Background: a gas-purged ring keeps rinse water away from the shaft seal of a wafer dryer. Measure from its bowl-side end.

- Housing: 40 mm bore with 11.5 mm of length between a stop lip, 27 mm inside, and the lip seal. The ring must stay put without fasteners.
- Shaft: 24.98 mm, hard chromed, up to 2,800 rpm. A touch must not mark it.
- Nitrogen: 25 l/min at 0.3 bar, from one 4.2 mm hole in the housing wall, centred 4.5 mm from the end. It must leave all round the shaft, toward the bowl.
- Deionized water and nitrogen, 20 to 80 °C; no shedding of rust or ions.
- Quantity: 300 a year.

PTFE stands the hot water and can touch the chrome without marking it. The ring is turned from rod, 40.1 mm across, so it presses into the 40 mm bore; a chamfer leads it in.

Gas arrives at one point only. An outer channel, 6 mm wide and 1.55 mm deep, carries it round, and four 2 mm cross holes pass it inward. Together they have 12.6 mm² of area.

The bore is turned to 25.6 mm, 0.31 mm clear of the shaft all round; pressing the ring in leaves about 0.25 mm. PTFE grows inward when hot in a metal bore, so I keep the gap no tighter. The remaining 20 mm² let 25 l/min out at about 21 m/s.

Inside, a 2.5 mm groove under the cross holes spreads the gas again. Two more grooves, 1.3 mm wide, leave three lands between the feed and the bowl, each of which throttles water coming the other way.

CAD program (CadQuery, mm):

```python
"""Labyrinth."""

import cadquery as cq

EDGE = 0.5  # usual chamfer
FLANGE_H = 26
LIP_T = 2.5
SEAL_D = 40
SEAL_W = 7
PILOT_H = 5
LAB_L = FLANGE_H - PILOT_H - SEAL_W - LIP_T  # labyrinth
LAB_BORE, LAB_FEED_Z, LAB_FEED_D = 25.6, 8.35, 2
LAB_CHANNEL = (SEAL_D - 3, 3.6, 6)  # grooves are (root diameter, from, wide)
LAB_GROOVES = [(28, 1.5, 1.3), (28, 4.3, 1.3), (28, LAB_FEED_Z - 1.25, 2.5)]

d = SEAL_D + 0.1
ring = cq.Workplane("XY").circle(d / 2).extrude(LAB_L).faces("<Z").edges().chamfer(EDGE)

root, low, width = LAB_CHANNEL
channel = cq.Workplane("XY", origin=(0, 0, low)).circle(d / 2).circle(root / 2).extrude(width)
ring = ring.cut(channel)  # spreads the gas round the ring

ring = ring.cut(cq.Workplane("XY").circle(LAB_BORE / 2).extrude(LAB_L))
for root, low, width in LAB_GROOVES:
    ring = ring.cut(cq.Workplane("XY", origin=(0, 0, low)).circle(root / 2).extrude(width))

for plane in ("YZ", "XZ"):
    feed = (
        cq.Workplane(plane, origin=(0, 0, LAB_FEED_Z))
        .circle(LAB_FEED_D / 2)
        .extrude(SEAL_D / 2, both=True)
    )
    ring = ring.cut(feed)

result = ring
```
